Fingertips of a robot hand hold loads of 20 kg by friction. Each hard fingertip needs a soft contact surface on its flat front.

1. The front is 107.6 mm long. From the knuckle end it is 46 mm wide at 0, 54 at 12.2, 56 at 65.0 and 44 at 107.6 mm, symmetrical about its centre line.
2. Two screws with 7 mm heads hold the fingertip. They enter through the front on the centre line, 24.4 and 48.7 mm from the knuckle end. Their axes lean 10° lengthwise from square to the face. They must stay reachable.
3. Three tips share a load. Each tip presses with about 113 N, and with up to 210 N at the drive's peak.
4. Loads are painted or glazed, sometimes slightly greasy, and must not be marked.
5. Twelve are needed each year.

Friction and a gentle touch call for rubber, and the grease makes it NBR. It must be a light-coloured, non-marking grade, because the usual black one rubs off on paint and glaze. I cut it by laser from 8 mm sheet, wash the soot off its edges and bond it to the fingertip.

NBR withstands grease but does not grip through it. A load of 20 kg weighs 196 N, so three tips at 113 N need a friction coefficient of 196 / 339 = 0.58. Clean, dry rubber gives that. On a greasy load it can fall to about 0.3, which holds only 102 N, or 10 kg; even the drive's peak then holds only 189 N. So the smooth facing misses the 20 kg on greasy loads. Grooves would not surely mend that: they drain thick grease, but a thin film stays under the rubber between them, and the friction would have to nearly double. I find no cure in the facing, so the lead engineer must choose: wipe greasy loads clean where the tips grip, and the tips too; keep greasy loads below 10 kg; or fit finger drives that hold more than 196 / (3 × 0.3) = 218 N at each tip. I advise wiping, which keeps both the 20 kg and the drives. Until this is settled, greasy loads must be wiped clean where the tips grip, and the tips too, before each lift.

The outline copies the front's taper over its full 107.6 mm, with the corners rounded to 4 mm so that they do not lift first.

The fingertip has to come off without destroying the facing, so there are two holes over the screws. They are 10 mm in diameter because the screws lean: across 8 mm of rubber a 10° lean shifts the head by 1.4 mm, and 3.6 + 1.4 = 5.0 mm just fits the radius. An 8 mm hole would catch the head. The holes lie toward the knuckle and leave the outer half of the face whole.

The model, in build123d:

```python
"""Tip facing. z = 0 is the bonded face; the knuckle end lies at y = 0, and the facing runs from there toward -y.
TIP_LONG, TIP_SCREWS and the rows are measured along the finger from the knuckle's axis, 36 mm before the front begins."""

import math
from build123d import *

TIP_LONG = 142
TIP_SCREWS = (60, 84)
FACING = 8
FINGERTIP_ROWS = [(36, 46, -16), (48, 54, -22), (100, 56, -26), (TIP_LONG, 44, 2)]  # along, width, back of the fingertip (not used here)
TIP_RAKE = 10


def shape(corners, radius=0, mode=Mode.ADD):
    """A polygon in the open sketch; a third number rounds its corner."""
    points = [c[:2] for c in corners]
    turning = sum(a[0] * b[1] - b[0] * a[1] for a, b in zip(points, points[1:] + points[:1]))
    face = Face(Wire.make_polygon(points if turning > 0 else points[::-1]))
    for corner in corners:
        if r := corner[2] if len(corner) > 2 else radius:
            face = face.fillet_2d(r, [face.vertices().sort_by_distance((*corner[:2], 0))[0]])
    add(face, mode=mode)


def discs(points, d, mode=Mode.ADD):
    with Locations(*points):
        Circle(d / 2, mode=mode)


on_face = lambda z: (FINGERTIP_ROWS[0][0] - z) / math.cos(math.radians(TIP_RAKE))
half = [(w / 2, on_face(z)) for z, w, _ in FINGERTIP_ROWS]
with BuildPart() as facing:
    with BuildSketch():
        shape(half + [(-x, y) for x, y in reversed(half)], 4)
        discs([(0, on_face(z)) for z in TIP_SCREWS], 10, Mode.SUBTRACT)
    extrude(amount=FACING)

result = facing.part
```
